- Joins the shoulder and elbow of a bench-top robot arm and houses both joints' drives. 500 a year.
- Datum: the shoulder's axis, where it crosses the seam plane. That is the middle of the 1.7 mm gap to the neighbour, which a felt ring fills, so the arm's own faces lie 0.85 mm behind it. The elbow's axis is parallel, 266 mm away, with its seam in the same plane. Both drives enter from that side.
- Shoulder drive: 85 mm pilot, 100 mm flange seated 14 mm behind the seam, eight M4 on 93. Its 84 mm motor ends 82 mm behind the seam, its tail at 105.5. Neighbour's skin: 108 mm.
- Elbow drive: 70 mm pilot, 83 mm flange seated at 14 mm, eight M3 on 76.5, tail at 98.6. Neighbour's skin: 96 mm.
- A plastic cover closes the back, 81 mm behind the seam. Its end lips have radii of 46.5 and 42 mm. Its four threaded tongues take M2.5 screws 41 and 238 mm along, 73 mm behind the seam.
- Two M4 cable clips lie along the back.
- With a joint at zero, a notch in the arm's rim faces one in the neighbour's, for a 3.175 mm gauge pin. Seen from the neighbours with the elbow up, the notches lie at the left, 18° below the shoulder's axis and 18° above the elbow's.
- Twist along the arm: 87 N m rated, 204 N m peak.

Both drives reach past the cover's plane, so their tails must stand out of the casting at the back, where the boards can also be reached. That leaves a half tube, which is weak in twist.

I sand cast it in A356 round one core: a 94 mm tube with a bend at each end and 6 mm walls. A web, 13 mm thick at its middle, closes the section between the joints. It stops 72 mm from each axis to leave windows for the drives, and the windows' corners have a radius of 20, because the twist crowds in there. With a web of 4.5 mm and 6 mm walls throughout, I estimate 51 MPa there at rated torque, near the casting's fatigue limit of about 60, and 51 × 204 / 87 = 120 MPa at the peak. A356 in temper T6, which the arm needs, yields only at about 165, but the peak returns with hard starts and stops, and twice the fatigue limit cracks the corners in time. So the web has its 13 mm, and a band at each window thickens the walls outward to 15 mm. Inward, the walls would fill the pockets of the cover's tongues. The bands run round the whole half tube, as pads at the corners alone would leave the rest of the section thin.

The peak then comes to 120 × 6 / 15 = 48 MPa in the walls. Draft adds 1.4 mm to the web where it meets them, so there it is 120 × 5.9 / 14.4 = 49 MPa. These are estimates, and only a fifth below the fatigue limit, so this place needs a test at both torques. Web and bands add about 0.6 kg, and the foundry must feed the bands well, because pores would start cracks there.

Both seats are bored from one side in one set-up, which keeps the axes parallel. Round the shoulder's motor the wall is milled to 89 mm, for 2.5 mm of air. Rebates take the cover's lips, and milled pockets its tongues, with countersunk screws from outside. All four go through the bands, so I ask the cover's designer for M2.5 x 20, 10 mm longer than 6 mm walls would take. The bands stand 9 mm over the cover at its seam, so I also ask for a hollow ramp on the cover up to each, on which no hand or cable catches. The gripper's cable, which is strapped along the arm, must run 9 mm further out over the bands: I ask that of the wiring's designer.

The part in CadQuery (millimetres):

```python
"""Upper arm. The origin is on the shoulder's axis, 83 mm behind the brief's datum; X points to the seam, and Y along the arm to the elbow.
Axis 1 is the base's, axis 2 the shoulder's and axis 3 the elbow's."""

import math
import cadquery as cq

UPPER_LENGTH = 266  # axis 2 to axis 3
UPPER_LEG = 83  # from the upper arm's centre line to the seams of axes 2 and 3
SHOULDER_R, UPPER_R, ELBOW_R, FORE_R = 54, 47, 48, 45
THROAT = 6  # radius inside each bend
UPPER_FULL = 0.87
UPPER_WALL = 6
CAST_DRAFT = 2
STOCK = 2.5  # left on the castings' seats
SEAM = 1.7
UPPER_SPLIT = 2  # x of the cover's seam
WEB = 13  # the web closes this arm's section between the windows at its joints, and is thick for the peak of axis 1
UPPER_WINDOW, WINDOW_CORNER = 72, 20  # axis 1 twists the upper arm, so its windows end in round corners
MOTOR_ROOM_D, MOTOR_ROOM_DEPTH = 89, 12  # milled, so that the upper arm's cast wall stays clear of the motor of axis 2
TONGUES = (41, UPPER_LENGTH - 28)  # y of the upper cover's screws
BAND_WALL, BAND_FLANK = 15, 16  # bands thicken the walls outward round the windows' corners; their flanks start inside the skin
BAND_R = UPPER_R - UPPER_WALL + BAND_WALL
BANDS = ((TONGUES[0] - 5, UPPER_WINDOW + 10), (UPPER_LENGTH - UPPER_WINDOW - 10, TONGUES[1] + 5))  # y between which each has its full height
TONGUE_X = 10
TONGUE_Z = 41
TONGUE_W = 10
TONGUE_END = 15
TONGUE_ROOM, TONGUE_CORNER = TONGUE_END - UPPER_SPLIT + 2, 3.175  # their pockets in the casting
UPPER_LIPS = (46.5, 42)
LIP_PLAY = 0.3
REBATE = 3
UPPER_CLIPS = (95, UPPER_LENGTH - 95)
MARK_D, MARK_DEPTH, MARK_LENGTH = 3.175, 1.2, 3  # a gauge pin lies in a notch on each side of a seam when the axis is at zero
PITCH = {3: 0.5, 4: 0.7}
CLEARANCE = {2.5: 2.9}
SUNK_HEAD = 2.24  # ISO 10642, in diameters
SUNK = 0.2  # countersunk heads lie this far under the skin
MOUNT_T, LEDGE = 6, 13  # the gear ring's flange, and the ledge in the link that it is screwed to
SMALL_SCREW = 2.5


class Size:
    """A size of drive. A screw circle is (thread, count, pitch circle, screw length)."""

    def __init__(self, skin, hub, pilot, front, bearing, mount_screws):
        self.skin = skin  # radius at the seam
        self.hub = hub  # spigot for the next link, and the gear ring's flange
        self.pilot = pilot  # seat in the drive's own link
        self.mount_screws = mount_screws
        z_back = front - bearing[3]  # rear of the output bearing
        z_mount = min(z_back, -8)  # its screw heads stay clear of the hub's lip
        self.z_ledge = z_mount - MOUNT_T


LARGE = Size(SHOULDER_R, hub=100, pilot=85, front=13, bearing=(20, 60, 85, 18), mount_screws=(4, 8, 93, 14))
MEDIUM = Size(FORE_R, hub=83, pilot=70, front=13, bearing=(16, 46, 70, 14), mount_screws=(3, 8, 76.5, 12))


def seam(origin, output, plugs):
    """A joint's frame in a link: Z toward the output, Y the way the driver's plugs, or the link's throat, lie."""
    return cq.Location(cq.Plane(origin, plugs.cross(output), output))


X, Y, Z = cq.Vector(1, 0, 0), cq.Vector(0, 1, 0), cq.Vector(0, 0, 1)
# size, skin of the next link's hub, angle of the zero notch, frame
DRIVE_SEATS = ((LARGE, SHOULDER_R, 18 + 180, seam((UPPER_LEG, 0, 0), X, Y)),
               (MEDIUM, ELBOW_R, 162 + 180, seam((UPPER_LEG, UPPER_LENGTH, 0), X, Y * -1)))


def slope(degrees):
    return math.tan(math.radians(degrees))


def eased(corners):
    """An outline in which each corner (u, v, c) is chamfered by c."""
    points = []
    for before, corner, after in zip(corners[-1:] + corners[:-1], corners, corners[1:] + corners[:1]):
        if len(corner) == 2:
            points.append(corner)
        else:
            for other in (before, after):
                share = corner[2] / math.dist(other[:2], corner[:2])
                points.append(tuple(corner[i] + (other[i] - corner[i]) * share for i in (0, 1)))
    return points


def turned(corners):
    """A half section (radius, z) revolved about Z."""
    return cq.Workplane("XZ").polyline(eased(corners)).close().revolve(360, (0, 0), (0, 1)).val()


def circle_of(count, pcd, z=0, start=0):
    return [cq.Location((0, 0, 0), (0, 0, 1), start + 360 * k / count) * cq.Location((pcd / 2, 0, z)) for k in range(count)]


def tapped(d, reach):
    """A blind tapped hole below z = 0, with its core hole and the drill's point."""
    core, depth = (d - PITCH[d]) / 2, reach + 2 * PITCH[d]
    floor = depth + 2 * PITCH[d]
    return turned([(0, 0), (d / 2, 0), (d / 2, -depth), (core, -depth), (core, -floor), (0, -floor - core * slope(20))])


def countersunk(d, depth):
    """A hole for a countersunk screw whose head lies SUNK below z = 0."""
    rim, hole = SUNK_HEAD * d / 2 + SUNK, CLEARANCE[d] / 2
    return turned([(0, 2), (rim + 2, 2), (hole, hole - rim), (hole, -depth), (0, -depth)])


def barrel(radius, start, end):
    way = cq.Vector(*end) - cq.Vector(*start)
    return cq.Workplane(cq.Plane(start, way.cross(Z), way)).circle(radius).extrude(way.Length).val()


def bezier(points, u):
    shares = ((1 - u) ** 3, 3 * u * (1 - u) ** 2, 3 * u ** 2 * (1 - u), u ** 3)
    return [sum(share * value for share, value in zip(shares, values)) for values in zip(*points)]


def bend(rx, ry, full, wall):
    """The elbow from a leg of radius rx along X into one of radius ry along Y, less a wall: round at both ends, oval between."""
    px, py, rx, ry, pull = ry + THROAT, rx + THROAT, rx - wall, ry - wall, 0.55 * (THROAT + wall)
    throat = [(px, rx), (px - pull, rx), (ry, py - pull), (ry, py)]
    crown = [(px, -rx), (px - full * (px + ry), -rx), (-ry, py - full * (py + rx)), (-ry, py)]
    rails = [(*a, *b, w) for a, b, w in zip(throat, crown, (rx, rx, ry, ry))]
    half_circle = cq.Edge.makeCircle(1, angle1=0, angle2=180)

    def half_oval(u):
        ax, ay, bx, by, w = bezier(rails, u)
        hx, hy = (ax - bx) / 2, (ay - by) / 2
        arc = half_circle.transformGeometry(cq.Matrix([[hx, 0, hy, (ax + bx) / 2],
                                                       [hy, 0, -hx, (ay + by) / 2],
                                                       [0, w, 0, 0]]))
        return cq.Wire.assembleEdges([arc, cq.Edge.makeLine(cq.Vector(bx, by, 0), cq.Vector(ax, ay, 0))])

    steps = 20
    half = cq.Solid.makeLoft([half_oval(k / steps) for k in range(steps + 1)])
    faces = cq.Workplane(obj=half).faces("not <Z").vals()  # all but the one on the parting
    return cq.Solid.makeSolid(cq.Shell.makeShell(faces + [face.mirror("XY") for face in faces]))


def c_link(radius, length, first, second, full, wall):
    """A tube along Y with a bend toward +X at each end; first and second are those ends' (radius, leg)."""
    past = 1 if wall > 0 else 0
    link = cq.Workplane(obj=barrel(radius - wall, (0, first[0] + THROAT, 0), (0, length - second[0] - THROAT, 0)))
    for at, (end_r, leg) in ((cq.Location(), first), (cq.Location((0, length, 0), (1, 0, 0), 180), second)):
        link = link.union(bend(end_r, radius, full, wall).moved(at))
        link = link.union(barrel(end_r - wall, (radius + THROAT, 0, 0), (leg - SEAM / 2 + past, 0, 0)).moved(at))
    return link


def upper_skin(wall=0):
    return c_link(UPPER_R, UPPER_LENGTH, (SHOULDER_R, UPPER_LEG), (ELBOW_R, UPPER_LEG), UPPER_FULL, wall)


def upper_outside():
    """The skin with its two bands."""
    outside = upper_skin()
    along = cq.Location(cq.Plane.named("ZX"))
    for start, end in BANDS:
        band = turned([(0, start - BAND_FLANK), (BAND_R, start - BAND_FLANK, BAND_FLANK), (BAND_R, end + BAND_FLANK, BAND_FLANK), (0, end + BAND_FLANK)])
        outside = outside.union(band.moved(along))
    return outside


def drive_collar(s):
    """The metal that is cast into a mouth for a drive's seat."""
    mouth, bore, low = s.hub / 2 + 0.5 - STOCK, s.pilot / 2 - STOCK, s.z_ledge - LEDGE
    return turned([(mouth, 1), (mouth, s.z_ledge + STOCK + 1, 2), (bore, s.z_ledge + STOCK), (bore, low), (s.skin - 8, low - 2), (s.skin, low - 12), (s.skin, 1)])


def drive_bore(s):
    """Mouth, ledge and pilot bore (H7) for a drive."""
    mouth, bore, face, low = s.hub / 2 + 0.5, s.pilot / 2, -SEAM / 2, s.z_ledge - LEDGE - 2
    return turned([(0, face), (mouth + 0.5, face), (mouth, face - 0.5), (mouth, s.z_ledge), (bore, s.z_ledge), (bore, low), (0, low)])


def seat_cuts():
    """Bores, holes and zero notches at a link's mouths."""
    cuts = []
    mark = turned([(0, 0), (MARK_D / 2, 0), (MARK_D / 2, -MARK_LENGTH), (0, -MARK_LENGTH)])
    for s, hub_skin, angle, at in DRIVE_SEATS:
        cuts += [mark.moved(at * p) for p in circle_of(1, 2 * (hub_skin - MARK_DEPTH) + MARK_D, -SEAM / 2, angle)]
        cuts.append(drive_bore(s).moved(at))
        thread, count, pcd, length = s.mount_screws
        hole = tapped(thread, length - MOUNT_T)
        cuts += [hole.moved(at * p) for p in circle_of(count, pcd, s.z_ledge, 180 / count)]
    return cuts


def drafted(low, high, half):
    """The outline of a block from z = -half to half, whose sides lean out from the parting."""
    lean = half * slope(CAST_DRAFT)
    return [(low, 0), (low - lean, -half), (high + lean, -half), (high, 0), (high + lean, half), (low - lean, half)]


def upper_web():
    """The upper arm's web, which runs out into the walls round the corners of its windows."""
    half = UPPER_R - UPPER_WALL
    side = UPPER_WINDOW - half * slope(CAST_DRAFT)
    across = cq.Workplane("YZ", origin=(-SHOULDER_R, 0, 0))
    web = (
        cq.Workplane("XZ", origin=(0, UPPER_LENGTH, 0))
        .polyline(drafted(UPPER_SPLIT - 40, UPPER_SPLIT + WEB, SHOULDER_R)).close()
        .extrude(UPPER_LENGTH)
        .intersect(across.polyline(drafted(TONGUES[0], UPPER_LENGTH - TONGUES[0], SHOULDER_R)).close().extrude(2 * SHOULDER_R))
    )
    window = (
        cq.Workplane("YZ", origin=(-SHOULDER_R, 0, 0))
        .polyline([(0, -half), (side, -half), (UPPER_WINDOW, 0), (side, half), (0, half)]).close()
        .extrude(2 * SHOULDER_R)
        .edges("|X and (>Z or <Z) and (not <Y)")
        .fillet(WINDOW_CORNER)
    )
    return web.cut(window).cut(window.mirror("XZ", (0, UPPER_LENGTH / 2, 0)))


def tongue_places(x, z):
    return [cq.Location((x, y, 0)) * cq.Location((0, 0, 0), (1, 0, 0), turn) * cq.Location((0, 0, z)) for y in TONGUES for turn in (0, 180)]


def upper_room():
    room = upper_skin(UPPER_WALL)
    for s, _, _, at in DRIVE_SEATS:
        room = room.cut(drive_collar(s).moved(at))
    room = room.cut(upper_web())
    for at in tongue_places(TONGUE_X - 2, TONGUE_Z - 2):
        room = room.cut(cq.Solid.makeCone(6, 9, 9).moved(at))  # pads for the cover's tongues
    return room


def in_seam():
    """The plane of the cover's seam, with x along the arm."""
    return cq.Workplane("YZ", origin=(UPPER_SPLIT, 0, 0))


part = (
    upper_outside()
    .cut(upper_room())
    .intersect(in_seam().rect(4 * UPPER_LENGTH, 4 * SHOULDER_R).extrude(2 * UPPER_LEG))
)

for cut in seat_cuts():
    part = part.cut(cut)
for y, r in zip((0, UPPER_LENGTH), UPPER_LIPS):
    part = part.cut(in_seam().center(y, 0).circle(r + LIP_PLAY).circle(r / 2).extrude(REBATE))

part = part.cut(in_seam().circle(MOTOR_ROOM_D / 2).extrude(MOTOR_ROOM_DEPTH))

# flats on the pads
part = part.cut(
    in_seam()
    .pushPoints([(y, 0) for y in TONGUES])
    .rect(2 * TONGUE_W, 2 * TONGUE_Z)
    .extrude(TONGUE_ROOM)
    .edges("|X")
    .fillet(TONGUE_CORNER)
)

# through the bands, for screws 20 long
for at in tongue_places(TONGUE_X, math.sqrt(BAND_R ** 2 - TONGUE_X ** 2) - 0.4):
    part = part.cut(countersunk(SMALL_SCREW, 18).moved(at))

CLIP_HOLE_X = 10
part = part.cut(in_seam().pushPoints([(y, -CLIP_HOLE_X / 2) for y in UPPER_CLIPS]).circle(2).extrude(2 * WEB))

result = part
```
